We need a buoyancy block for the upper tail of a flooded vehicle, where the hull narrows. It should lift at least 7 kg net, work at 300 m, and come out upward by hand to reach a steering actuator beneath it.

Stations run aft from a bulkhead; heights and widths are from the hull's axis.
- The fairing's inside radius is 260.5 mm at station 10, 253.6 at 110 and 234.5 at 210. It closes over the block.
- Two struts of 24 mm diameter run lengthwise, 116.7 mm up and 116.7 mm out on each side. Their screws have clearance, so each can sit 0.5 mm off its place.
- The actuator, 78 mm in diameter, lies 60 mm up on the centre line. A cable above it reaches 43 mm out and 163 mm up.
- Other cables cross below 45 mm.
- The next block begins at station 212.
- Two screw heads stand 8 mm out from the bulkhead, 230 mm up and 20 mm out on each side.

Twelve a year.

The struts can carry the block, so it needs no fastening: it sits astride them and the fairing shuts it in. Two slots, 26 mm wide and open at the bottom, let it drop on and lift off. They leave 1 mm a side, as a strut can sit 0.5 mm off. Slots of 24.1 mm would leave only 0.05 mm a side, and the block could bind; the wider ones cost 0.05 kg of lift.

A middle slot, 110 mm wide and reaching up to height 175 mm, clears the actuator and the cable. The underside is drawn at 50 mm, over the crossing cables; the block settles on the struts by up to 1.5 mm, which still leaves 3.5 mm there.

The fairing's curve would need a shaped surface. I cut two plain steps of 100 mm instead, with radii of 253 and 233 mm, each set by the narrow end of its step. This leaves up to about 20 mm of water at the step, but the lift still suffices: 10.2 litres of 250 kg/m³ closed-cell foam, rated for 300 m, give 7.9 kg. A shallow groove along the crown lets air out.

CAD program (OpenSCAD, mm):

```openscad
// Tail foam.
//
// Z runs forward from station 210, so the smaller step comes first; Y is up from the hull's axis.
// The program's own stations (x) count forward from the duct's trailing edge, 810 mm aft of the bulkhead.

$fn = 96;
eps = 0.01;

R = 266.5;
WALL = 6;
BLEND_R = 850;
BLEND_END = 808;
UPPER_IN = 240;
MAST_BULKHEAD_X = 810;
STRUT_R = 165;

TAIL_FOAM = 200;
FOAM_EDGE = UPPER_IN - 1;
DOME_FOAM_Z = 50;
TAIL_FOAM_X = MAST_BULKHEAD_X - TAIL_FOAM - 10;

// What lies above a height inside the hull, with a groove at its crown for air or water.
module foam_segment(above, radius, edge = FOAM_EDGE) {
    difference() {
        intersection() {
            circle(radius, $fn = 360);
            translate([-edge, above]) square([2 * edge, 2 * R]);
        }
        translate([0, radius + 6]) circle(14);
    }
}

function tail_foam_r(x) =
    round(R - BLEND_R + sqrt(pow(BLEND_R - WALL, 2) - pow(BLEND_END - x, 2)) - 1);

module rounded_rectangle(width, height, r) {
    offset(r) square([width - 2 * r, height - 2 * r], center = true);
}

module upright_slot(centers, width) {
    hull()
        for (y = [-centers / 2, centers / 2])
            translate([0, y]) circle(d = width);
}

x = TAIL_FOAM_X;
long = TAIL_FOAM;

difference() {
    union() {
        for (step = [0, long / 2])
            translate([0, 0, step])
                linear_extrude(long - step)
                    foam_segment(DOME_FOAM_Z, tail_foam_r(x + step));
    }
    translate([0, 0, -eps])
        linear_extrude(long + 2 * eps) {
            rounded_rectangle(110, 350, 20);
            for (a = [45, 135])
                translate([STRUT_R * cos(a), STRUT_R * sin(a) - 50])
                    upright_slot(100, 26);  // 1 mm round a strut, which can sit 0.5 mm off
        }
}
```
